In a servo motor's holding brake, this piece joins the shaft to the friction disc, which must float along it. 3,000 a year.

Datum: a shaft shoulder at z = 0, rearward positive.

- Shaft: 29.98 mm, with a key 8 mm wide and 3 mm proud, from z = 1 to 19; circlip groove from z = 20.1.
- Disc: 2 mm thick, at z = 8 to 10. Inner splines of 37 teeth, module 1.5, 20°, spaces 0.05 mm wide of nominal, 54 mm across their tips.
- The disc arrives from the rear, unseen and up to 0.5 mm off centre. It must find the splines at least 9 mm before home.
- Fixed parts around it: 60 mm bore.
- Torque: 41 N m either way. Spline play below 0.3°.

A small steel piece with a keyed bore and outside splines is turned from C45 bar, broached and then hobbed on its finished bore, so that the splines run true.

It is 20 mm long, which fills the space between shoulder and circlip. At 41 N m the key sees 2.7 kN, about 90 MPa on its 10 mm straight length, which C45 carries well.

The splines are 58.5 mm over their tips, inside the 60 mm bore. Each tooth is 0.05 mm thin. With the disc's own 0.05 mm that makes 0.1 mm at radius 27.75, or 0.21° of play.

The disc needs only 2 mm of spline, but I run them 14 mm, to the rear end. There they are cut to a cone that starts at 52.5 mm, smaller than the disc's 54 mm. The cone catches the disc 11 mm before home and centres it. In front of the splines a plain 44 mm boss saves weight.

The model, in CadQuery:

```python
"""Brake hub."""

from math import acos, cos, degrees, pi, radians, sin, tan
import cadquery as cq

LEAD_IN = 0.5
KEY_W = 8
HUB_SEAT_D = 30
HUB_L = 20
MODULE, SPLINES, SPLINE_L, SPLINE_LEAD, BACKLASH, HUB_BOSS_D, KEYWAY_TOP = 1.5, 37, 14, 3, 0.05, 44, 18.3  # the splines run on behind the disc, to catch it early


def polar(radius, angle):
    return radius * cos(radians(angle)), radius * sin(radians(angle))


def spline_sketch(plane, root, tip, thinning):
    """Involute splines, 20 degrees, with a tooth on the x axis."""
    pitch = MODULE * SPLINES / 2
    base = pitch * cos(radians(20))
    involute = lambda r: tan(acos(min(base / r, 1))) - acos(min(base / r, 1))
    half = lambda r: degrees((pi * MODULE / 2 - thinning) / (2 * pitch) + involute(pitch) - involute(r))
    step = 360 / SPLINES
    outline = plane.moveTo(*polar(root, -half(root)))
    for a in (k * step for k in range(SPLINES)):
        outline = (
            outline.threePointArc(polar(pitch, a - half(pitch)), polar(tip, a - half(tip)))
            .threePointArc(polar(tip, a), polar(tip, a + half(tip)))
            .threePointArc(polar(pitch, a + half(pitch)), polar(root, a + half(root)))
            .threePointArc(polar(root, a + step / 2), polar(root, a + step - half(root)))
        )
    return outline.close()


tip = MODULE * (SPLINES / 2 + 1)
splines = spline_sketch(
    cq.Workplane("XY", origin=(0, 0, HUB_L - SPLINE_L)), MODULE * (SPLINES / 2 - 1.25), tip, BACKLASH
).extrude(SPLINE_L)

# The teeth end in a cone that is smaller than the friction disc's bore, and so centres it
lead = (
    cq.Workplane("XZ")
    .polyline([(tip - SPLINE_LEAD, HUB_L), (tip + 1, HUB_L - SPLINE_LEAD - 1), (tip + 1, HUB_L)])
    .close()
    .revolve(360, (0, 0), (0, 1))
)

keyway = cq.Workplane("XY").box(KEYWAY_TOP, KEY_W, HUB_L, centered=(False, True, False))

hub = (
    cq.Workplane("XY")
    .circle(HUB_BOSS_D / 2)
    .extrude(HUB_L)
    .union(splines)
    .cut(lead)
    .faces("<Z")
    .workplane(origin=(0, 0, 0))
    .hole(HUB_SEAT_D)
    .faces("<Z")
    .edges(cq.selectors.RadiusNthSelector(0))
    .chamfer(LEAD_IN)
    .cut(keyway)
)

result = hub
```
